- End wall of a small vacuum housing. A stem passes through it, sealed by a bellows and guided by a bushing.
- Everything is on one axis. Datum: the bellows' end face.
- Bellows: 24 mm outside, 15 mm inside, on the vacuum side; its outer edge is welded on, leak-tight.
- Housing tube: 28 mm outside, 26 mm inside, ending 2 mm outward of the datum; also welded leak-tight.
- Bushing: 14.045 mm across where it is held, with an 18 mm head that rests on the outer face.
- A surrounding pipe has a 29.7 mm bore, and an air cylinder's foot lies 8.5 mm outward of the datum.
- 1 bar across the wall; baked at 150 °C.
- Make 400 a year.

Two thin welded pieces and one pressed piece meet here, and all three must share an axis. I turn the cap from 304 bar, with the steps and the bore on the same centre.

The first step is 24 mm across and 1.5 mm high, the bellows' own diameter, so its edge can be welded at an open corner. Next comes a 25.9 mm register, 0.5 mm long, which centres the 26 mm tube. The main disc is 28 mm, flush with the tube, for a butt weld right through the wall.

The disc ends 6 mm from the datum. That gives the bushing 5.4 mm of grip between the bore's chamfers and leaves 2.5 mm to the air cylinder. The 14 mm bore is held to H7, so the bushing is tight without glue or clips. It goes in after welding. Chamfers of 0.3 mm at both ends of the bore lead it in.

CAD program (FreeCAD, mm):

```python
"""Bonnet cap."""

import FreeCAD as App
import Part
from FreeCAD import Vector

EDGE = 0.3
SIDE = 0.1
TUBE_D = 28
TUBE_BORE = 26
CAP_LIP = 1.5
CAP_STEP = 2
CAP_T = 6
BELLOWS_D = 24
BUSH_D = 14


def disc(d, z0, z1):
    """A round boss, or a bore, from z0 to z1."""
    return Part.makeCylinder(d / 2, z1 - z0, Vector(0, 0, z0))


def rims(piece, *circles):
    """The round edges of these (diameter, z)."""
    return [e for e in piece.Edges if isinstance(e.Curve, Part.Circle) for d, z in circles
            if abs(2 * e.Curve.Radius - d) < 0.01 and abs(e.Curve.Center.z - z) < 0.01]


cap = disc(BELLOWS_D, 0, CAP_LIP)
cap = cap.fuse(disc(TUBE_BORE - SIDE, CAP_LIP, CAP_STEP))
cap = cap.fuse(disc(TUBE_D, CAP_STEP, CAP_T))
cap = cap.cut(disc(BUSH_D, 0, CAP_T)).removeSplitter()
cap = cap.makeChamfer(EDGE, rims(cap, (BUSH_D, 0), (BUSH_D, CAP_T), (TUBE_D, CAP_T)))

result = cap
Part.show(result)
```
